- This is the moving valve member of a high-purity gas regulator; 4,000 are needed a year.
- Datum: the top end of its closing spring, valve shut. Heights in mm.
- Spring: below 0, 5.2 outside, 3.6 inside, pushing up with 14 N.
- Guide: a 6 mm bore around it, up to 8. Gas rises through the same bore and needs at least 5 mm² past the poppet.
- Seat: plastic, with a 2.4 mm bore whose lower edge lies at 8.22. Below that it opens at 100° to 3.4.
- Above the seat: a 2.5 mm throat, then a diaphragm with its underside at 19.5. The diaphragm must travel 0.25 before it touches the poppet, then push it down 0.5.
- Gas at 241 bar adds 109 N upward. No grease; traces of moisture are possible.

The poppet has to seal, guide itself and let gas by. I turn it from square C-22 bar, which resists corrosion at the sealing edge, and electropolish it.

The bar is 4.6 mm across flats, with its corners turned to 5.9 mm. The corners guide it in the 6 mm bore with 0.05 mm of play a side, and the flats leave about 7.5 mm² for gas. A round guide would block the bore.

The cone is 90°, steeper than the seat's 100°, so it first touches the edge of the 2.4 mm bore. There the shut line is narrow and the contact pressure high.

A 1.4 mm pin runs up through the throat to 19.25, leaving the 0.25 mm gap. Opening against 123 N puts 80 MPa in it. Its tip is rounded to spare the diaphragm. Below, a 3.5 mm tail centres the spring. Pin, cone and guide are cut in one chucking, so they run true.

The model, in CadQuery:

```python
"""Poppet. The spring's shoulder lies at z = 0. The corners of the square guide it, the gas passes its flats, and the 90 degree cone closes on the seat."""

import cadquery as cq
from math import radians, tan

SEAL_Z = 47
LEDGE_Z = 35.5
PIN_GAP = 0.25
SEAT_BORE, SEAT_MOUTH, SEAT_ANGLE = 2.4, 3.4, 100  # wider than the poppet's 90 degrees: the bore's edge seals, the cone bears once it has bedded 0.08
SQUEEZE = 0.2
POPPET_D, POPPET_AF, POPPET_Z, PIN_D, TAIL_D, TAIL_L = 5.9, 4.6, 27.5, 1.4, 3.5, 2
PIN_TIP = SEAL_Z - PIN_GAP - POPPET_Z
SEAT_CONE = (SEAT_MOUTH - SEAT_BORE) / 2 / tan(radians(SEAT_ANGLE / 2))
APEX = LEDGE_Z - SQUEEZE + SEAT_CONE + SEAT_BORE / 2 - POPPET_Z  # of the poppet's cone, above its shoulder


def turned(*corners):
    """A solid of revolution through the corners (diameter, height), closed along the axis."""
    points = [(0, corners[0][1]), *[(d / 2, z) for d, z in corners], (0, corners[-1][1])]
    return cq.Workplane("XZ").polyline(points).close().revolve(360, (0, 0, 0), (0, 1, 0))


poppet = (
    turned((POPPET_D, 0), (POPPET_D, APEX - POPPET_D / 2), (PIN_D, APEX - PIN_D / 2), (PIN_D, PIN_TIP))
    .edges(">Z")
    .fillet(0.15)
    .intersect(cq.Workplane("XY").rect(POPPET_AF, POPPET_AF).extrude(PIN_TIP))
    .union(cq.Workplane("XY").circle(TAIL_D / 2).extrude(-TAIL_L))
)

result = poppet
```
